- The fixed half of a coupling by which crews take the camera off a sewer crawler.
- Datum: the front face of the camera block, on the camera's axis.
- In the block: a 19 mm bore, 7.3 mm deep, with a 12 mm wire passage behind it. No water may get in there.
- From the camera: a 16 mm spigot, 8 mm long, with its own O-rings. A ring of 303 stainless with an M34 x 1.5 internal thread pulls it home.
- The camera has a 3.1 mm key hole, 10.6 mm above the axis and 7.5 mm deep. The spigot must enter before the key.
- An electrical insert, 12 mm across and 6 mm long with a 2 mm lug on top, sits behind the spigot.
- Worst load: 190 N sideways at the camera's tip, 137 mm in front of the datum.
- 200 a year.

Everything here has to share one axis, so it is turned from 303 stainless, which also wears better than aluminium in a thread used in dirt. The ring is of the same steel, though, and such a pair can gall and seize when dry or gritty: crews must wipe and grease the thread each time they couple the camera. The thread and the 16 mm sealing bore come from the same chucking. A 19 mm tail centres the part in the block, with an O-ring groove to seal the passage.

Three M3 screws hold it. Their 6.4 mm counterbores have to lie between the sealing bore and the thread, and a 12 mm radius leaves about 0.8 mm on both sides. The side load makes 26 N m; prying on the edge of the flange, it puts about 740 N on the worst screw, or 147 MPa.

A reamed hole, 5 mm deep, takes a 3 mm key pin. With 7 mm of the pin standing out, the 8 mm spigot enters first and guides it. The insert rests on a shoulder behind the bore and is glued in all round, since nothing else keeps water out of the passage while the camera is off. A small keyway for its lug lines the contacts up with the key.

The part in build123d (millimetres):

```python
"""Camera socket."""

from math import acos, cos, radians, sin, tan
from typing import NamedTuple
from build123d import *

ADD = Mode.ADD
CUT = Mode.SUBTRACT
DOWN = (0, 0, -1)
COARSE = {1.6: 0.35, 2: 0.4, 2.5: 0.45, 3: 0.5, 4: 0.7, 5: 0.8, 6: 1, 8: 1.25}
CLEAR = {1.6: 1.8, 2: 2.4, 2.5: 2.9, 3: 3.4, 4: 4.5, 5: 5.5}
SUNK_HEAD = {1.6: 3.2, 2: 4.5, 2.5: 5.6, 3: 6.7, 4: 9}
LEAD_IN = 0.3
TIGHT = 0.02
END_FLOAT = 0.1


class Holes(NamedTuple):
    """Like holes, each from its mouth in "at" along "way". Kinds: drill, flat, ream, bore, tap."""
    name: str
    at: list
    way: tuple
    d: float
    depth: float
    kind: str = "drill"
    through: bool = False
    counterbore: tuple = ()
    sink: float = 0
    fine: float = 0
    lead: float = LEAD_IN

    @property
    def pitch(self):
        return self.fine or COARSE[self.d]

    @property
    def pilot(self):
        """Diameter and depth of the drill that goes first."""
        if self.kind == "tap":
            return round(self.d - self.pitch, 2), self.depth + 1.5 * self.pitch + 0.15
        if self.kind == "ream":
            return round(self.d - 0.2, 1), self.depth + 0.6
        return self.d, self.depth


def clearance(name, at, way, m, depth, counterbore=(), sunk=False):
    return Holes(name, at, way, CLEAR[m], depth, through=True, counterbore=counterbore, sink=SUNK_HEAD[m] if sunk else 0)


def clock(r, angle, z):
    """A point round the camera's axis; the angle counts from the top towards +x."""
    return r * sin(radians(angle)), r * cos(radians(angle)), z


SOCKET_SCREWS = [clock(12, a, 0)[:2] for a in (60, 180, 300)]
KEY_R = 10.6
KEY_SUNK = 5
SOCKET_T, COUPLING_R, SPIGOT_R, SOCKET_TAIL_R = 8, 17, 8, 9.5
RECEPTACLE_R = 6
RECEPTACLE_Z = -6
KEYWAY_D, KEYWAY_L = 2, 1.5  # the insert's lug clocks its contacts to the key pin
SOCKET_PROFILE = [(5, -7), (SOCKET_TAIL_R - 0.4, -7), (SOCKET_TAIL_R - 0.02, -6.2), (SOCKET_TAIL_R - 0.02, -4.5), (8.7, -4.5), (8.7, -3), (SOCKET_TAIL_R - 0.02, -3), (SOCKET_TAIL_R - 0.02, 0),
                  (COUPLING_R - 1, 0), (COUPLING_R, 1), (COUPLING_R, SOCKET_T - 1), (COUPLING_R - 1, SOCKET_T), (SPIGOT_R + 0.3, SOCKET_T), (SPIGOT_R, SOCKET_T - 0.8), (SPIGOT_R, -END_FLOAT),
                  (RECEPTACLE_R, -END_FLOAT), (RECEPTACLE_R, RECEPTACLE_Z), (5, RECEPTACLE_Z)]
SOCKET_HOLES = [clearance("socket screws", [(u, v, SOCKET_T) for u, v in SOCKET_SCREWS], DOWN, 3, SOCKET_T, (6.4, 3.2)),
                Holes("key pin", [(0, KEY_R, SOCKET_T)], DOWN, 3 - TIGHT, KEY_SUNK, "ream"), Holes("keyway", [(0, RECEPTACLE_R, -END_FLOAT)], DOWN, KEYWAY_D, KEYWAY_L, "flat")]


def path(points):
    """The (start, middle or None, end) of each line and arc of a closed outline; a third number rounds its corner."""
    ends = []
    for before, here, after in zip(points[-1:] + points[:-1], points, points[1:] + points[:1]):
        corner, r = Vector(*here[:2]), here[2] if len(here) > 2 else 0
        a, b = (Vector(*before[:2]) - corner).normalized(), (Vector(*after[:2]) - corner).normalized()
        half = acos(max(-1, min(1, a.dot(b)))) / 2
        ends.append((corner + a * (r / tan(half)), corner + (a + b).normalized() * (r / sin(half) - r), corner + b * (r / tan(half))) if r else (corner, None, corner))
    out = []
    for this, following in zip(ends, ends[1:] + ends[:1]):
        out += [this] * (this[1] is not None) + [(this[2], None, following[0])]
    return out


def wire(steps):
    return Wire([Edge.make_line(a, b) if m is None else Edge.make_three_point_arc(a, m, b) for a, m, b in steps])


def outline(points):
    return Face(wire(path(points)))


def turned(profile, mode=ADD, at=Location()):
    """Revolves an (r, z) outline about z."""
    return revolve(at * (Plane.XZ * outline(profile)), Axis(at.position, Plane(at).z_dir), mode=mode)


def on(point, way, x_dir=None):
    return Location(Plane(origin=point, z_dir=way, x_dir=x_dir))


def drill(*groups):
    """Cuts holes with their counterbores, countersinks, lead-ins and drill points."""
    for h in groups:
        r, (first, deep) = h.d / 2, h.pilot
        if h.counterbore:
            mouth = [(h.counterbore[0] / 2, 0), (h.counterbore[0] / 2, h.counterbore[1]), (r, h.counterbore[1])]
        else:
            rim = h.sink / 2 - r if h.sink else h.lead * (h.kind in ("ream", "bore"))
            mouth = [(r + rim, 0), (r, rim)] if rim else [(r, 0)]
        if h.through or h.kind in ("flat", "bore"):
            end = [(r, h.depth), (0, h.depth)]
        else:
            end = [(r, h.depth), *[(first / 2, h.depth), (first / 2, deep)] * (first < h.d), (0, deep + first / 2 * tan(radians(20)))]
        tool = Solid.revolve(Plane.XZ * outline([(0, 0), *mouth, *end]), 360, Axis.Z)
        add([on(p, h.way) * tool for p in h.at], mode=CUT)


with BuildPart() as socket:
    turned(SOCKET_PROFILE)
    drill(*SOCKET_HOLES)

result = socket.part
```
